Rear row of spring contacts for one face of a 6 mm busbar blade, in a 48 V connector that uses two of them (100,000 a year).

Requirements, in mm, with x from the blade's middle and y towards the bar:
- Mounting: it lies on a front-row leaf whose face is at x 4.9, backed by a plate from y −10.5 to −1. Two 2.6 holes at y −5.75, 7.5 apart.
- Blade: face at x 3, up to 0.3 nearer or further as it shifts. Its edge stops between y 6.3 and 8.5. Wipe 5 at least.
- The front row turns in across the path from y 16.5, so stay behind y 17.
- The slot's plastic face is at x 3.3; the entering blade must not catch a tip.
- Height available: 17.4.
- It carries 52 A, at about 3 N a contact point with the blade centred.
- Ten such points may resist entry with 45 N.

Wipe and the front row leave the crown little choice: it must lie in front of y 13.5, and the tip must end behind 17. I put the crown at y 14.0, for 5.5 mm of wipe, and the tip at about 16.5, turned back 0.3 behind the plastic face.

That makes a short spring, 15 mm from plate to crown, so thickness matters. In phosphor bronze at 0.6 mm, a finger 2.7 wide gives 4.75 N/mm and presses with 3.1 N at 0.65 mm. With the blade fully to one side it bends 0.93 and sees about 410 MPa. At 0.8 mm the force would more than double and the stress would pass 540 MPa.

Five fingers give 8.1 mm², or 6.4 A/mm²; that is warm, and needs a temperature test. A progressive die cuts the 0.8 slits and forms the bends, then the leaf is plated with nickel and silver.

The model, in OpenSCAD:

```openscad
// Short contact.

$fn = 96;

WIDTH = 26;
POCKET_Y = 27.1;
PLATE_X = 5.7;
HEAD_Y = [-10.5, -1];
RIVET_HOLE = 2.6;
RIVET_PITCH = 7.5;
RIVET_Y = (HEAD_Y[0] + HEAD_Y[1]) / 2;
FINGERS = 5;
FINGER_W = 2.7;
SLIT = 0.8;
LEAF_R = 2;
LEAF_CORNER = 1;
LONG_T = 0.8;
SHORT_T = 0.6;
LEAF_H = FINGERS * (FINGER_W + SLIT) - SLIT;
SHORT_X = PLATE_X - LONG_T - SHORT_T / 2;
SHORT_LINE = [[SHORT_X, HEAD_Y[0]], [SHORT_X, 1], [2.55, 14.5], [3.85, 16.5]];

// The corners of a line moved sideways by d, positive to its left.
function side(line, d) =
    let (
        last = len(line) - 1,
        normals = [
            for (i = [0 : last - 1])
                let (v = (line[i + 1] - line[i]) / norm(line[i + 1] - line[i]))
                [-v.y, v.x]
        ]
    )
    [
        for (i = [0 : last])
            let (m = normals[max(i - 1, 0)], n = normals[min(i, last - 1)])
            line[i] + (m + n) * (d / (1 + m * n))
    ];

function heading(a, b) = atan2(b.y - a.y, b.x - a.x);

function arc(centre, r, from, to, steps = 24) = [
    for (i = [0 : steps])
        let (a = from + (to - from) * i / steps)
        centre + r * [cos(a), sin(a)]
];

function reversed(points) = [for (i = [len(points) - 1 : -1 : 0]) points[i]];

// Bent strip of thickness t, seen along Z
module strip(line, t) {
    left = side(line, t / 2);
    right = side(line, -t / 2);
    h = [for (i = [0 : 2]) heading(line[i], line[i + 1])];

    // The strip bends to the left first, then to the right
    c1 = side(line, LEAF_R + t / 2)[1];
    c2 = side(line, -LEAF_R - t / 2)[2];

    left_edge = concat(
        [left[0]],
        arc(c1, LEAF_R, h[0] - 90, h[1] - 90),
        arc(c2, LEAF_R + t, h[1] + 90, h[2] + 90),
        [left[3]]
    );
    right_edge = concat(
        [right[0]],
        arc(c1, LEAF_R + t, h[0] - 90, h[1] - 90),
        arc(c2, LEAF_R, h[1] + 90, h[2] + 90),
        [right[3]]
    );
    polygon(concat(left_edge, reversed(right_edge)));
}

// Outline of the leaf seen along X, with its slits and rivet holes
module outline() {
    difference() {
        hull() {
            for (s = [-1, 1])
                translate([HEAD_Y[0] + LEAF_CORNER, s * (LEAF_H / 2 - LEAF_CORNER)])
                    circle(LEAF_CORNER);
            translate([0, -LEAF_H / 2])
                square([POCKET_Y, LEAF_H]);
        }

        // Slits between the fingers, open at the tips
        for (i = [0 : FINGERS - 2])
            translate([0, (i - (FINGERS - 2) / 2) * (FINGER_W + SLIT)])
                hull()
                    for (y = [SLIT / 2, POCKET_Y])
                        translate([y, 0])
                            circle(d = SLIT);

        for (s = [-1, 1])
            translate([RIVET_Y, s * RIVET_PITCH / 2])
                circle(d = RIVET_HOLE);
    }
}

intersection() {
    linear_extrude(LEAF_H + 2, center = true)
        strip(SHORT_LINE, SHORT_T);
    rotate([90, 0, 90])
        linear_extrude(WIDTH)
            outline();
}
```
